At the tip of a robot's welding torch, one part holds the contact tip, passes it the current and spreads the shielding gas. Heights count from the end face of the torch's neck.

- Neck: copper tube, 13 mm outside, inner thread M10 × 1, 14 mm deep. A ring 16 mm across surrounds its end.
- Nozzle insulator: screwed on from the front by an M12 thread between 7 and 34 mm. Its bore is 16.2 mm wide up to 4 mm, 12.4 mm from there to the thread, and 10.25 mm from 34 mm to its end at 42 mm.
- Contact tip: M6 thread 8 mm long, shoulder at 56 mm.
- A 4 mm wire liner comes through from behind, up to the tip.
- Gas leaves evenly all round, ahead of the insulator and behind the tip.
- 350 A at most; heat and spatter.
- 400 a year.

Everything lies on one axis, so this is a turned part, in brass, which cuts clean threads and carries the current.

An M10 × 1 spigot 12 mm long goes into the neck, 10 mm of it threaded. A collar, 16 mm across and 4 mm thick, pulls up against the neck's end. Behind the thread a relief 8.5 mm across lets it seat fully. The narrowest place is further on, at the gas outlets: 53 − 4 × 2 × 2.3 = 34 mm², or 10 A/mm² at 350 A.

The M12 thread for the insulator follows, up to 31 mm. Then the stem drops to 9.6 mm, to pass the 10.25 mm bore.

If the part were round all over, no spanner could pull the collar tight on the neck, and a loose joint overheats at 350 A. So the stem has two flats, 8 mm across, from 32 to 41 mm, where a spanner reaches them before the insulator goes on. They leave 47 mm² of brass, more than at the gas outlets.

The 5 mm bore runs right through. It leaves 7 mm² round the liner for gas, and it is the tapping size for the tip's M6. Two crossed 2 mm drillings at 44 mm make four outlets of 12.6 mm² together, so they do not throttle the gas. Their centres lie 2 mm past the insulator's end, and they are clear of the tip.

CAD program (FreeCAD, mm):

```python
"""Diffuser."""

import FreeCAD as App
import Part
from FreeCAD import Vector

X, Y, Z = Vector(1, 0, 0), Vector(0, 1, 0), Vector(0, 0, 1)
LEAD_IN = 0.5


def spun(contour):
    """A body of revolution from its closed contour, given as (diameter, height)."""
    points = [Vector(d / 2, 0, h) for d, h in contour]
    section = Part.Face(Part.makePolygon(points + points[:1]))
    return section.revolve(Vector(0, 0, 0), Z, 360)


NECK = 16
DIFFUSER_RELIEF = (8.5, 2)  # diameter and width, behind the neck's thread
SPANNER_FLATS = (8, 32, 41)  # on the stem: size across, from, to height
DIFFUSER_TIP_HOLE = (6, 10)  # diameter and depth
GAS_HOLE = (2, 44)  # diameter and height

DIFFUSER = [
    # outside, from the bottom up
    (10 - 2 * LEAD_IN, -12),
    (10, -12 + LEAD_IN),
    (10, -DIFFUSER_RELIEF[1]),
    (DIFFUSER_RELIEF[0], -DIFFUSER_RELIEF[1]),
    (DIFFUSER_RELIEF[0], 0),
    (NECK - 2 * LEAD_IN, 0),
    (NECK, LEAD_IN),
    (NECK, 4 - LEAD_IN),
    (NECK - 2 * LEAD_IN, 4),
    (12, 4),
    (12, 31 - LEAD_IN),
    (12 - 2 * LEAD_IN, 31),
    (9.6, 31),
    (9.6, 56 - LEAD_IN),
    (9.6 - 2 * LEAD_IN, 56),
    # inside, from the top down
    (DIFFUSER_TIP_HOLE[0], 56),
    (DIFFUSER_TIP_HOLE[0], 56 - DIFFUSER_TIP_HOLE[1]),
    (5, 56 - DIFFUSER_TIP_HOLE[1]),
    (5, -12),
]

diffuser = spun(DIFFUSER)

across, low, high = SPANNER_FLATS
for x in (across / 2, -across / 2 - NECK):
    diffuser = diffuser.cut(Part.makeBox(NECK, 2 * NECK, high - low, Vector(x, -NECK, low)))

for way in (X, Y):
    start = Z * GAS_HOLE[1] - way * NECK / 2
    diffuser = diffuser.cut(Part.makeCylinder(GAS_HOLE[0] / 2, NECK, start, way))

result = diffuser
Part.show(result)
```
